A satellite antenna stands on a thin mast on one arm of a drone, away from the power leads. Design the foot that holds the mast on the arm.

The arm is a round tube of 40 mm, level, and it must not be drilled. On the hub's side, about 25 mm of it is free beside the mast's axis. The mast is a tube of 7 mm outside and 5 mm inside, upright over the arm's axis, and its lower end stands 38 mm above that axis. It is bonded in. A 2.5 mm lead in a 5.1 mm rubber sleeve comes down inside the mast and must leave below it, along the arm.

Antenna and mast weigh 80 g, centred about 110 mm above the arm's axis. In a hard landing they push with 6 N in any direction. The antenna must not turn round the arm. Outdoor use; 200 a year.

No holes in the arm means gripping it by friction. A sideways push of 6 N at 110 mm tries to turn the foot with only 0.7 N m, so one M4 screw across a 2 mm slit is enough. The ring is 14 mm long with a 2.5 mm wall.

A boss 12 mm wide rises to 50 mm above the arm's axis. Its 7.1 mm hole is 12 mm deep and ends in a step at 38 mm, which sets the mast's height and leaves room for adhesive. A 5 mm hole goes on into a slot, 6 x 14 mm, cut through along the arm, where the lead bends and leaves. The slot keeps 3 mm of metal on each side.

At 200 a year I mill it from 6061-T6: the profile with bore and slot from one side, then the holes.

CAD program (build123d, mm):

```python
"""Mast clamp."""

from build123d import *

TUBE_D = 40
CLEAR = {3: 3.4, 4: 4.5, 5: 5.5}
MAST_D = 7
MAST_BORE = 5
MAST_Z = 38
MAST_CLAMP_W, MAST_BOSS, MAST_BOSS_Z, MAST_WINDOW = 14, 12, 50, (6, 14)
SLIT = 2
COLLAR_WALL = 2.5
EAR_W = 16
EAR_DROP = 11
EAR_SCREW_DROP = 6.5
EAR_FILLET = 3.2
DOWN = (Align.CENTER, Align.CENTER, Align.MAX)
Y_UP = Rot(-90, 0, 0)


def drilled(places, d, depth=None):
    with Locations(*places):
        Hole(d / 2, depth)


def slit_ring(bore, d, drop, boss=None):
    """A ring about x with two ears below it, and perhaps a boss (width, height) on top; not yet slit."""
    with BuildSketch(Plane.YZ) as ring:
        Circle(d / 2)
        Rectangle(EAR_W, drop, align=(Align.CENTER, Align.MAX))
        if boss:
            Rectangle(*boss, align=(Align.CENTER, Align.MIN))
        fillet([v for v in ring.vertices() if abs(Vector(v).length - d / 2) < 0.01 and abs(v.Y) > 1], EAR_FILLET)
        fillet(ring.vertices().group_by(Axis.Y)[0], 2)
        Circle(bore / 2, mode=Mode.SUBTRACT)
    return ring.sketch


def pinch(stations, z):
    """The slit between the ears, and M4 screws across it: clear on the +y side, tapped on the other."""
    Box(300, SLIT, 50, align=DOWN, mode=Mode.SUBTRACT)
    drilled([Pos(x, 0, z) * Y_UP for x in stations], 4, EAR_W)
    drilled([Pos(x, EAR_W / 2, z) * Y_UP for x in stations], CLEAR[4], EAR_W / 2)


with BuildPart() as clamp:
    extrude(slit_ring(TUBE_D, TUBE_D + 2 * COLLAR_WALL, TUBE_D / 2 + EAR_DROP, (MAST_BOSS, MAST_BOSS_Z)), MAST_CLAMP_W / 2, both=True)
    pinch([0], -TUBE_D / 2 - EAR_SCREW_DROP)
    with BuildSketch(Plane.YZ):
        with Locations((0, MAST_Z - 1.5 - MAST_WINDOW[1] / 2)):
            SlotOverall(*MAST_WINDOW[::-1], rotation=90)
    extrude(amount=MAST_CLAMP_W, both=True, mode=Mode.SUBTRACT)
    drilled([(0, 0, MAST_BOSS_Z)], MAST_D + 0.1, MAST_BOSS_Z - MAST_Z)
    drilled([(0, 0, MAST_Z)], MAST_BORE, 5)

result = clamp.part
```
